- Drives the belt of a robot's wrist-bend axis from a small servo motor.
- Belt: 5GT, 9 mm wide, 18 teeth on this pulley. The driven pulley has no flanges, so the belt must be guided here.
- Datum: motor flange face. Belt centre at 14 mm.
- Shaft: 8 mm, ending at 20 mm, with a flat 0.5 mm deep from 3 mm on.
- A mounting plate fills the first 4 mm; a fixed cover begins at 21.5 mm.
- Outer belt guide, supplied: steel disc 32 × 1 mm, 12 mm bore, countersunk to 13 mm on its outer side. It must stay on for good.
- Torque 0.48 N m, three times that for seconds, both ways; up to 6,000 rpm.
- Dry, closed room; 1,500 a year.

At peak, the belt pulls 1.44 N m / 14.3 mm = 100 N. That is light, so aluminium 6061-T6 will do and keeps the inertia low. The piece is turned, then the 18 round-bottomed grooves and their rounded tips are milled in one.

The rim is 27.51 mm across and 10 mm long, which leaves the belt 0.5 mm on each side. Next to the motor is a 32 mm hub, 4.7 mm long. It guides the belt's inner edge and has two M3 set screws a quarter turn apart, one of them on the shaft's flat. It starts 0.3 mm clear of the mounting plate.

The outer guide has to be separate, or the grooves couldn't be cut from the end. A 1 mm long spigot centres the disc, and its rim is staked out into the countersink. Nothing then projects past the disc, and the cover stays 1.5 mm away.

The model, in build123d:

```python
"""Bend motor pulley. The motor's flange face is at z = 58.5, and its shaft points toward +z."""

from collections import namedtuple
from math import cos, pi, radians, sin, sqrt, tan
from build123d import *

def polar(r, angle, centre=(0, 0)):
    return centre[0] + r * cos(radians(angle)), centre[1] + r * sin(radians(angle))


LEAD_IN = 0.4
PLAY = 0.04
PITCH = {3: 0.5, 4: 0.7, 5: 0.8, 6: 1, 8: 1.25, 10: 1.5, 12: 1.75, 16: 2, 16.66: 1.337}
Servo = namedtuple("Servo", "frame flange body brake cap cap_d pilot circle screw shaft shaft_length")
SERVO_W = Servo(40, 5, 58, 22, 20, 37, 30, 46, 4, 8, 20)
Ring = namedtuple("Ring", "bore d width")
RING_RAMP = 1
B_MOTOR_AT = (335, 52)
Belt = namedtuple("Belt", "pitch line groove depth tip back teeth hub motor")
B_BELT = Belt(5, 0.57, 2.9, 1.97, 0.5, 1.9, (18, 30), 32, B_MOTOR_AT)
GROOVE_FLANK = 10  # a GT groove has a round root, flanks at this angle and rounded tips
PULLEY_Y = (62.8, 67.5, 77.5, 78.5)
SET_SCREW_Y = 65.2


def level(z):
    return Plane.XY.offset(z)


def side(y):
    """Sketches in (x, z); extrudes toward -y."""
    return Plane.XZ.offset(-y)


def across(x):
    """Sketches in (y, z); extrudes toward +x."""
    return Plane.YZ.offset(x)


def outline(corners, inset=0):
    """A closed outline through corners (u, v) or (u, v, radius)."""
    if sum(a[0] * b[1] - a[1] * b[0] for a, b in zip(corners, [*corners[1:], corners[0]])) < 0:
        corners = corners[::-1]
    points, bends = [Vector(*c[:2]) for c in corners], []
    for k, (corner, p) in enumerate(zip(corners, points)):
        back, on = (points[k - 1] - p).normalized(), (points[(k + 1) % len(points)] - p).normalized()
        radius, half = sum(corner[2:]), radians(back.get_angle(on)) / 2
        reach = radius / tan(half)
        bends.append([p + back * reach, p + (back + on).normalized() * (radius / sin(half) - radius), p + on * reach] if radius else [p])
    with BuildSketch() as sketch:
        with BuildLine():
            for last, bend in zip([bends[-1], *bends], bends):
                Line(last[-1], bend[0])
                if len(bend) == 3:
                    ThreePointArc(*bend)
        make_face()
        if inset:
            offset(amount=-inset)
    return sketch.sketch


def annulus(size):
    with BuildSketch() as sketch:
        Circle(size.d / 2)
        Circle(size.bore / 2, mode=Mode.SUBTRACT)
    return sketch.sketch


def spun(plane, profile, centre=(0, 0)):
    """A profile of (radius, height) or (radius, height, corner radius), revolved about a plane's normal."""
    with BuildPart() as body:
        revolve(Plane.XZ * outline(profile), Axis.Z)
    return plane.location * Pos(*centre) * body.part


def stepped(steps, inside=False, ramp=()):
    """Steps (diameter, from, to) as a contour of (radius, station), with a lead-in on every proud corner; ramp: station, height and length of a seal's longer one."""
    out, points = (-1 if inside else 1), []
    for k, (d, start, end) in enumerate(steps):
        for other, at, way in ((k - 1, start, 1), (k + 1, end, -1)):
            proud = not 0 <= other < len(steps) or out * (d - steps[other][0]) > 2 * LEAD_IN
            height, length = ramp[1:] if ramp and ramp[0] == at else (LEAD_IN, LEAD_IN)
            points += [(d / 2 - out * height, at), (d / 2, at + way * length)][::way] if proud else [(d / 2, at)]
    return points


Turned = namedtuple("Turned", "outside inside ramp", defaults=[(), ()])


def turned(shape):
    bore = stepped(shape.inside, True) if shape.inside else [(0, shape.outside[0][1]), (0, shape.outside[-1][2])]
    return spun(level(0), stepped(shape.outside, ramp=shape.ramp) + bore[::-1])


Cut = namedtuple("Cut", "name kind way top floor d spots pitch through sealed", defaults=[((0, 0),), 0, False, False])


def sign(way):
    return 1 if way[0] == "+" else -1


def spot_plane(way, station, spot=(0, 0), turn=0):
    """The place on a face that looks along way."""
    plane = {"X": across, "Y": side, "Z": level}[way[1]](station)
    normal = Vector(*[sign(way) * (axis == way[1]) for axis in "XYZ"])
    return Plane(plane.from_local_coords(spot), plane.x_dir, normal).location * Rot(0, 0, turn)


def tapped(name, way, top, depth, d, spots, through=False, pitch=0):
    return Cut(name, "tap", way, top, top - sign(way) * depth, d, spots, pitch or PITCH[d], through)


def cutter(cut):
    """Kinds: seat (bored to a fit, with a lead-in), bore, sink (flat counterbore), drill (through), ream, tap, countersink."""
    r, depth = cut.d / 2, abs(cut.top - cut.floor)
    profile = [(r, 0), (r, -depth), (0, -depth)]
    if cut.kind == "seat":
        profile[:1] = [(r + RING_RAMP, 0), (r, -RING_RAMP / tan(radians(30)))] if cut.sealed else [(r + LEAD_IN, 0), (r, -LEAD_IN)]
    if cut.kind == "countersink":
        profile[1:] = [(0, -r)]
    if cut.kind == "ream" and not cut.through and cut.d > 12:
        profile[2] = (0, -depth - r * tan(radians(31)))
    if cut.kind == "tap" and not cut.through:
        core, run_out = r - cut.pitch / 2, depth + 2 * cut.pitch
        profile[2:] = [(core, -depth), (core, -run_out), (0, -run_out - core * tan(radians(20)))]
    return spun(level(0), [(0, 0), *profile])


def machine(cuts):
    """Takes the features out of the part that is being built."""
    tools = [(cut, cutter(cut)) for cut in cuts]
    add([spot_plane(cut.way, cut.top, spot) * tool for cut, tool in tools for spot in cut.spots], mode=Mode.SUBTRACT)


def pulley_d(belt, teeth):
    return round(teeth * belt.pitch / pi - 2 * belt.line, 2)


def groove_centres(belt, teeth):
    """Of the root of a groove on +x, and of the rounded tip on its +y side."""
    rim = pulley_d(belt, teeth) / 2
    root, up = Vector(rim - belt.depth + belt.groove / 2, 0), Vector(*polar(1, GROOVE_FLANK))
    foot = root + Vector(*polar(belt.groove / 2 + belt.tip, GROOVE_FLANK + 90))
    return root, foot + up * (sqrt((rim - belt.tip) ** 2 - foot.cross(up).Z ** 2) - foot.dot(up))


def belt_grooves(belt, teeth):
    (root, tip), inward = groove_centres(belt, teeth), Vector(*polar(1, GROOVE_FLANK - 90))
    outward = tip.normalized()
    half = [root - inward * (belt.groove / 2), *[tip + way.normalized() * belt.tip for way in (inward, inward + outward, outward)], tip + outward]
    other = [Vector(p.X, -p.Y) for p in half]
    with BuildSketch() as groove:
        with BuildLine():
            ThreePointArc(other[0], root - Vector(belt.groove / 2, 0), half[0])
            for points in (half, other):
                Line(*points[:2])
                ThreePointArc(*points[1:4])
            Polyline(half[3], half[4], other[4], other[3])
        make_face()
    with BuildSketch() as grooves:
        with PolarLocations(0, teeth):
            add(groove.sketch)
    return grooves.sketch


def toothed_pulley(shape, belt, teeth):
    """A turned blank whose rim is milled all round, lands and grooves in one."""
    d, start, end = next(step for step in shape.outside if step[0] == pulley_d(belt, teeth))
    with BuildPart() as pulley:
        add(turned(shape))
        extrude(level(start) * annulus(Ring(d - 2, d, 0)), end - start)
        extrude(level(start) * belt_grooves(belt, teeth), end - start, mode=Mode.SUBTRACT)
    return pulley.part


GUIDE_BORE = 12
STAKE_D = 13
PULLEY_BORE = SERVO_W.shaft + PLAY / 2


def set_screw_cuts(outside, d, station):
    """One screw bears on the shaft's flat, the other a quarter turn on."""
    return [tapped("set screw", way, outside / 2, outside / 2 - 3, d, [(0, station)], True) for way in ("+X", "+Y")]


def motor_pulley_shape(belt, stock=0):
    top = PULLEY_Y[3] + stock
    return Turned([(belt.hub, *PULLEY_Y[:2]), (pulley_d(belt, belt.teeth[0]), *PULLEY_Y[1:3]), (GUIDE_BORE - PLAY, PULLEY_Y[2], top)], [(PULLEY_BORE, PULLEY_Y[0], top)])


def motor_pulley_cuts(belt):
    return set_screw_cuts(belt.hub, 3, SET_SCREW_Y)


def motor_pulley_blank(belt, stock=0):
    with BuildPart() as pulley:
        add(toothed_pulley(motor_pulley_shape(belt, stock), belt, belt.teeth[0]))
        machine(motor_pulley_cuts(belt))
    return pulley.part


belt = B_BELT

inner, outer, top = GUIDE_BORE / 2 - 0.5, (STAKE_D - PLAY) / 2, PULLEY_Y[3]
with BuildPart() as pulley:
    add(motor_pulley_blank(belt))
    add(spun(level(top), [(inner, 0), (outer, 0), (inner, inner - outer)]))  # the rim, staked over the belt guide

result = pulley.part
```
